Buyers with G2 threaded pipe connect it to a pump's flanged suction port through this piece, which comes in the box. It bears on a flat full-face rubber gasket over the 165 mm port flange and is held by four M16 bolts with 30 mm washers, on a 125 mm circle at 45° to the vertical, each tightened to 40 N m; behind the gasket the port is opened out to 61 mm for a depth of 4 mm, so the pipe's end may pass through. The water reaches 12 bar and 85 °C, the outside gets splashed, the pipe has its own supports, and we make 4,000 pumps a year with one such port each.

The piece has to turn a bolted port into a G2 thread and stay tight at 12 bar. It is sand cast in iron, then turned, threaded and drilled, which suits a plain round shape at 4,000 a year.

Pressure over the 61 mm opening pushes with 2,920 mm² x 1.2 MPa = 3.5 kN, or 0.9 kN a bolt. Tightening to 40 N m gives about 40 / (0.2 x 0.016) = 12.5 kN, so the gasket stays clamped. The face is flat out to the 165 mm rim, so the gasket supports it outside the bolts and they don't bend the 13 mm plate.

A hub 7 mm high lengthens the thread to 20 mm without thickening the whole plate. At 76 mm across, it leaves 8 mm of iron round the thread and clears the washers by 9.5 mm. The four holes are 18 mm, for M16 bolts.

The model, in OpenSCAD:

```openscad
// Inlet counterflange.

$fn = 192;

port_rim = 165;
port_circle = 125;
port_plate = 13;
port_hub_d = 76;
port_hub_h = 7;
port_thread = 59.61;
flange_hole = 18;

hub_fillet = 1.2;
top = port_plate + port_hub_h;
eps = 0.01;

// Points of an arc about centre c, from angle a0 to a1
function arc(c, r, a0, a1, steps = 12) =
    [for (i = [0 : steps])
        let (a = a0 + (a1 - a0) * i / steps)
        c + r * [cos(a), sin(a)]];

module flange_profile() {
    polygon(concat(
        [
            [port_thread / 2, 0],
            [port_rim / 2 - 0.5, 0],
            [port_rim / 2, 0.5],
            [port_rim / 2, port_plate - 1],
            [port_rim / 2 - 1, port_plate]
        ],
        arc([port_hub_d / 2 + hub_fillet, port_plate + hub_fillet], hub_fillet, 270, 180),
        [
            [port_hub_d / 2, top - 1.5],
            [port_hub_d / 2 - 1.5, top],
            [port_thread / 2, top]
        ]
    ));
}

module flange() {
    difference() {
        rotate_extrude()
            flange_profile();

        for (i = [0 : 3])
            rotate([0, 0, 45 + 90 * i])
                translate([port_circle / 2, 0, -eps])
                    cylinder(d = flange_hole, h = top + 2 * eps);
    }
}

flange();
```
